- A handle under a ladder's second rung, for carrying the closed ladder upright in one hand, often gloved.
- Rung: aluminium, 31 mm high, 50 mm deep measured level. Top and underside are level; front and rear lean 15° to the rear.
- Datum: the middle of the rung's underside. The rear wall is 1.4 mm thick and has two 3.3 mm holes, 40 mm either side of the middle and 9 mm up.
- Release buttons slide on the rung's front, and come within 109 mm of the middle on both sides.
- Load: the ladder's 15 kg, or 150 N; twice that when it is snatched up.
- A label of about 70 × 10 mm must find a place in front.
- 10,000 a year; rain and sun.

A bare rung is flat underneath, and nothing stops a hand from sliding along it. The grip gives the fingers a shaped hold, as one hollow moulding in PA6-GF30.

It wraps the rung from below, and its sides climb 16 mm up the front and rear faces. Lifting presses it against the underside, so the two screws behind only keep it in place.

The handle hangs 16 mm below the rung. It is 92 mm wide at the bottom, enough for four shallow finger hollows at 22 mm pitch. At the rung it widens to 113 mm, with a flange of 128 mm; that ends 64 mm from the middle, well clear of the buttons.

Walls of about 2.2 to 3 mm, and 1.7 mm behind the label, cool fairly evenly and save weight, with the hollow cored from above, where the rung hides it. Two slides form the screw holes and a front recess of 74 × 11 mm, which protects the label's edges.

The fingers carry 150 to 300 N across the handle's lower edges, front and rear. Sharp edges, at 75° in front, would bite into them, so both have a radius of 3 mm. The finger hollows would cut a plain radius off at a 43° corner; short flats, 15° off the floor, lead them into it instead.

Rain that creeps in beside the rung could fill a closed hollow with some 60 ml. A 5 mm hole drains it through the floor, next to the front wall, where the water gathers when the ladder is upright. It lies between the two middle fingers, and a pin on the core forms it.

The model, in FreeCAD:

```python
"""Grip. Z runs along the rung's leaning faces, and -Y is the front; the middle of the rung's underside is at Z = -32.8."""

import FreeCAD as App
import Part
from FreeCAD import Vector
from math import cos, radians, tan

TILT = 15  # the stiles' lean from upright; the treads are level
COS = cos(radians(TILT))
TAN = tan(radians(TILT))
STACK = 33.5
SIDES = -1, 1
DRAFT = 0.6
FIT = 0.05
RUNG_H = 31
TREAD = 50
SCREW_HOLE = 4.5
PANEL_DEPTH = 0.7
BRACKET_H = STACK * COS
REVEAL = (BRACKET_H - RUNG_H) / 2
RUNG_Y = TREAD / 2 * COS  # a rung's faces from the stile's axis
UNDERSIDE = -REVEAL - RUNG_H
GRIP_W, GRIP_FOOT, GRIP_FLANGE, GRIP_DROP, GRIP_TOP, GRIP_WALL = 113, 92, 128, 16, -15.5, 2.5
LABEL, FINGER_PITCH, FINGER_R = (74, 11), 22, 55
GRIP_SCREW_X, GRIP_SCREW_Z = 40, -17
EDGE_R, FRONT_RISE, REAR_RISE = 3, 1.7, 1.4  # the handle's lower edges, and how far the flats beside them rise from the floor
DRAIN_D = 5
REACH = 60  # more than the grip's height


def level(z):
    """The plane of the treads, as the stile sees it, at a height square to the treads."""
    return App.Placement(Vector(0, 0, z / COS), App.Rotation(Vector(1, 0, 0), TILT))


def level_rect(width, depth, z):
    x, y = width / 2, depth / 2
    corners = [Vector(-x, -y, 0), Vector(x, -y, 0), Vector(x, y, 0), Vector(-x, y, 0)]
    wire = Part.makePolygon(corners + corners[:1])
    wire.Placement = level(z)
    return wire


def prism(points, direction):
    return Part.Face(Part.makePolygon(points + points[:1])).extrude(direction)


def grip_holes():
    return [
        Part.makeCylinder(
            SCREW_HOLE / 2, 2 * GRIP_WALL, Vector(side * GRIP_SCREW_X, RUNG_Y, GRIP_SCREW_Z), Vector(0, 1, 0)
        )
        for side in SIDES
    ]


def label_recess():
    y = RUNG_Y + GRIP_WALL + FIT
    z = (GRIP_TOP + UNDERSIDE) / 2 / COS - y * TAN
    return Part.makeBox(
        LABEL[0], 2 * PANEL_DEPTH, LABEL[1], Vector(-LABEL[0] / 2, -y - PANEL_DEPTH, z - LABEL[1] / 2)
    )


def drain_hole():
    """Through the floor between the middle fingers, by the front wall, where it is lowest when the ladder is upright."""
    return Part.makeCylinder(DRAIN_D / 2, GRIP_DROP, Vector(0, DRAIN_D / 2 + 1 - RUNG_Y, -REACH))


def seat():
    """The rung's room between the walls, true to size at its lowest and wider upward by the draft."""
    low = UNDERSIDE / COS - (RUNG_Y + GRIP_WALL + FIT) * TAN
    half = RUNG_Y + FIT
    wide = half + REACH * tan(radians(DRAFT))
    profile = [(-half, low), (half, low), (wide, low + REACH), (-wide, low + REACH)]
    room = prism([Vector(-GRIP_W, y, z) for y, z in profile], Vector(2 * GRIP_W, 0, 0))
    slab = Part.makeBox(4 * GRIP_W, 4 * REACH, -UNDERSIDE, Vector(-2 * GRIP_W, -2 * REACH, 0))
    slab.Placement = level(UNDERSIDE)
    return room.common(slab)


y, foot = RUNG_Y + GRIP_WALL + FIT, UNDERSIDE - GRIP_DROP

outline = [
    (GRIP_FOOT / 2, foot),
    (GRIP_W / 2 - 2, UNDERSIDE - 2),
    (GRIP_FLANGE / 2, UNDERSIDE - 2),
    (GRIP_FLANGE / 2, UNDERSIDE),
    (GRIP_W / 2, UNDERSIDE),
    (GRIP_W / 2, GRIP_TOP),
]
outline += [(-x, z) for x, z in reversed(outline)]
grip = prism([Vector(x, -TREAD, z) for x, z in outline], Vector(0, 2 * TREAD, 0))
for i in range(4):
    finger = Part.makeCylinder(
        FINGER_R,
        2 * TREAD,
        Vector((i - 1.5) * FINGER_PITCH, -TREAD, foot - FINGER_R + 0.8),
        Vector(0, 1, 0),
    )
    grip = grip.cut(finger)
grip = grip.rotated(Vector(0, 0, 0), Vector(1, 0, 0), TILT)

# the front and rear walls; below them, flats 15° off the floor lead the finger hollows into the rounded edges
low = foot / COS - y * TAN + FRONT_RISE
high = foot / COS + y * TAN + REAR_RISE
profile = [(-y, low), (y - (high - low) / tan(radians(2 * TILT)), low), (y, high), (y, REACH), (-y, REACH)]
walls = prism([Vector(-GRIP_W, a, b) for a, b in profile], Vector(2 * GRIP_W, 0, 0))
walls = walls.makeFillet(EDGE_R, [edge for edge in walls.Edges if edge.BoundBox.XLength > GRIP_W])
grip = grip.common(walls)

# the seat for the rung, and the hollow under it
hollow = Part.makeLoft(
    [
        level_rect(GRIP_W - 3 * GRIP_WALL, TREAD - 0.5, UNDERSIDE),
        level_rect(GRIP_FOOT - GRIP_WALL, TREAD - 1, foot + GRIP_WALL + 0.5),
    ],
    True,
    True,
)
grip = grip.cut(seat()).cut(hollow)

for tool in [label_recess(), *grip_holes(), drain_hole()]:
    grip = grip.cut(tool)

result = grip.removeSplitter()
Part.show(result)
```
